We need the piece that closes the right front corner of a glass lifter's deck and ties the side rail to the chassis keel. Take the rail's outer lower corner as datum. The rail is a hollow section 50.8 mm wide and 139.7 mm high, and its open end faces forward. The keel's flank stands 167 mm inboard and runs on past this corner.

Three drive cables, one of 14 mm and two of 7 mm, pass forward here as a bundle centred 140 mm inboard and 106 mm up. They move a little when the axle shifts sideways, so they mustn't touch a bare edge. Allow 5 kN up or down at the rail's end from the stabiliser mounted on it. Outdoor use, with spray from the front wheels. 150 a year.

One flat plate does both jobs: it caps the rail's open end and bridges the 116 mm bay to the keel. It is laser-cut from 9.53 mm S355, which welds directly to both neighbours, and is coated with the chassis.

The plate is 167 × 139.7 mm, so it reaches from the rail's outer face to the keel and matches the rail's height. Its corners have a 2 mm radius.

The cable hole is 38 mm. A grommet in it leaves about 32 mm, and the three cables lie together within about 26 mm. Its edge stays 8 mm from the keel, so the grommet's lip has room beside the plate's end.

Strength isn't critical. Through the hole, 5,000 N / (9.53 × 101.7 mm) gives about 5 MPa of shear. Bending counts for more. If the keel alone held the plate, the load at the rail's middle would act 114.6 mm from the hole's centre, where the section modulus is about 17,650 mm³: 5,000 N × 114.6 mm / 17,650 mm³ gives about 32 MPa, against a yield strength of 355 MPa.

CAD program (OpenSCAD, mm):

```openscad
// Right front plate. The origin is the rail's outer lower corner; x runs inboard, y up and z forward.

$fn = 96;

T6 = 6.35;
T10 = 9.53;
T16 = 15.88;
MAST_TUBE = [114.3, 165.1, T6, 12.7];
RAIL_TUBE = [50.8, 139.7, T6, 9.5];
DECK_Z = 150;
DECK_HALF = 240;
MAST_HALF = MAST_TUBE[0] / 2;
KEEL_Y = MAST_HALF + T16;
DRIVE_WAY = [100, 256];  // the cable hole: to the right of the machine's middle, and above the ground
BOX_OUTLET = 38;
eps = 0.01;

module rectangle(x0, x1, y0, y1, radius = 0) {
    translate([x0, y0])
        offset(r = radius)
            offset(delta = -radius)
                square([x1 - x0, y1 - y0]);
}

cable_way = true;

difference() {
    linear_extrude(T10)
        rectangle(0, DECK_HALF - KEEL_Y, 0, RAIL_TUBE[1], 2);
    if (cable_way)
        translate([DECK_HALF - DRIVE_WAY[0], DRIVE_WAY[1] - DECK_Z, -eps])
            cylinder(d = BOX_OUTLET, h = T10 + 2 * eps);
}
```
